This is the upper surface of an aircraft's right outer wing panel, 2300 mm long. Measure from the control surfaces' hinge line at the panel's root: x aft, y outboard, z up. The leading edge, where it meets the lower skin at z 0, lies at x -412 at the root, -325 at y 1970 and -204 at y 2300. Ribs at y 3, 450, 895, 1400, 1970 and 2300 hold it up; their highest points are z 59 at the root, 40 at y 1970 and 24 at the end. Spar webs at x -240 and -210 end at y 1973, and a stiffener at x -295 ends at y 892; a stiffener at x -122 runs on to the panel's end, as does a rear spar at x -36. Behind it turns a round control-surface nose of 18 radius. A 120 mm cover with M4 screws at y ±52 from its centre closes a hand hole at x -150, y 1320. The panel lifts 1.8 kN at worst, and it parks in the sun. Ten a year.

The surface is a long, shallow curve without undercuts, so ABS sheet is formed over a male tool and routed to its outline. Ten a year would not pay for a closed mould.

The wall is 2.5 mm. ABS is soft, above all in the sun, and relies on what stands under it: behind the main spar no strip wider than about 85 mm is left between webs. Outboard of the spar's end the strip from the leading edge to the stiffener is 200 mm wide, narrowing to 80 mm, and has little but its curve to keep it from buckling. A 4 mm plywood web must be added there, glued to both skins, from x -224 at the spar's end to x -164 at the last rib; it leaves no strip wider than 100 mm.

The skin parts from its lower neighbour at z 0, the foremost line of the section, so neither half has to wrap round the leading edge. It ends at x -10.5, which leaves about 2 mm to the turning nose at the outer end and more at the root.

The hand hole is 88 mm. The 120 mm cover then laps it by 16 mm all round, and the two 4.5 mm screw holes sit in that lap, square to the surface. The stiffener at x -122 crosses under the hole and leaves 70 mm of it clear in front.

CAD program (CadQuery, mm):

```python
"""Top skin right."""

import cadquery as cq

SEAM = 0.08
CLEAR = {2: 2.4, 3: 3.4, 4: 4.5, 5: 5.5, 6: 6.6, 8: 9, 12: 12.5}  # clearance holes by thread
HINGE_R = 18
SKIN, SKIN_END = 2.5, -10.5
PANEL = 2300
KINK = 1970
WING = [(0, 412, 55), (KINK, 325, 36), (PANEL, 204, 19)]  # y, chord ahead of the hinge, bulge of the upper side
COVER_AT = (-150, 1320)
COVER_HOLE = 88
COVER_SCREW = 52


def spaced(first, last, count):
    return [first + (last - first) * k / (count - 1) for k in range(count)]


def curve(points):
    return cq.Edge.makeSpline(points, parameters=list(range(len(points))))


def ring(top, bottom):
    """A closed wire: two curves, and straight lines join them."""
    return cq.Wire.assembleEdges(
        [
            curve(top),
            cq.Edge.makeLine(top[-1], bottom[0]),
            curve(bottom),
            cq.Edge.makeLine(bottom[-1], top[0]),
        ]
    )


def foil_point(nose, bulge, heel, u, inset=0):
    """The upper side of an aerofoil, from the leading edge (u = 0) to the hinge line (u = 1), where it is heel high."""
    point = cq.Vector(-nose * (1 - u * u), 0, 2.6 * bulge * u * (1 - u * u) + heel * u * u)
    return point + cq.Vector(2.6 * bulge * (1 - 3 * u * u) + 2 * heel * u, 0, -2 * nose * u).normalized() * inset


def foil_top(nose, bulge, heel, inset=0):
    return [foil_point(nose, bulge, heel, t * (0.35 + 0.65 * t), inset) for t in spaced(0, 1, 19)]


def tapered(rows, y, side):
    """One side of the section at y, on straight lines between the rows."""
    a, b = next((pair for pair in zip(rows, rows[1:]) if y <= pair[1][0]), rows[-2:])
    t = (y - a[0]) / (b[0] - a[0])
    return [p + (q - p) * t + cq.Vector(0, y, 0) for p, q in zip(side(*a[1:]), side(*b[1:]))]


def wing_top(y, inset=0):
    return tapered(WING, y, lambda nose, bulge: foil_top(nose, bulge, HINGE_R, inset))


def on_curve(points, x):
    """The point of a section's side at x."""
    edge, low, high = curve(points), 0, 1
    for _ in range(24):
        middle = (low + high) / 2
        low, high = (middle, high) if edge.positionAt(middle).x < x else (low, middle)
    return edge.positionAt(low)


def spanwise(rows):
    """Stations close enough together for a twisted skin."""
    return [spaced(a[0], b[0], round((b[0] - a[0]) / 200) + 3) for a, b in zip(rows, rows[1:])]


def lofted(rows, section):
    body = cq.Workplane("XY")
    for bay in spanwise(rows):
        solid = cq.Workplane(obj=cq.Solid.makeLoft([section(y) for y in bay]))
        body = body.union(solid) if body.objects else solid
    return body


def make_top_skin_right():
    skin = lofted(WING, lambda y: ring(wing_top(y), wing_top(y, SKIN)[::-1]))
    trim = cq.Workplane("XY").box(500, PANEL, 100, centered=False).translate((SKIN_END - 500, -SEAM, SEAM))
    skin = skin.intersect(trim)
    skin = skin.cut(cq.Workplane("XY").center(*COVER_AT).circle(COVER_HOLE / 2).extrude(100))
    screw = cq.Solid.makeCylinder(CLEAR[4] / 2, 4 * SKIN, cq.Vector(0, 0, -2 * SKIN))
    screws = cq.Workplane("XY").pushPoints(cover_screw_spots()).eachpoint(lambda spot: screw.moved(spot))
    return skin.cut(screws)


def cover_screw_spots():
    x, spots = COVER_AT[0], []
    for y in (COVER_AT[1] - COVER_SCREW, COVER_AT[1] + COVER_SCREW):
        at = on_curve(wing_top(y), x)
        normal = (on_curve(wing_top(y), x + 2) - on_curve(wing_top(y), x - 2)).cross(on_curve(wing_top(y + 5), x) - at)
        spots.append(cq.Location(cq.Plane(origin=at, normal=normal)))
    return spots


result = make_top_skin_right()
```
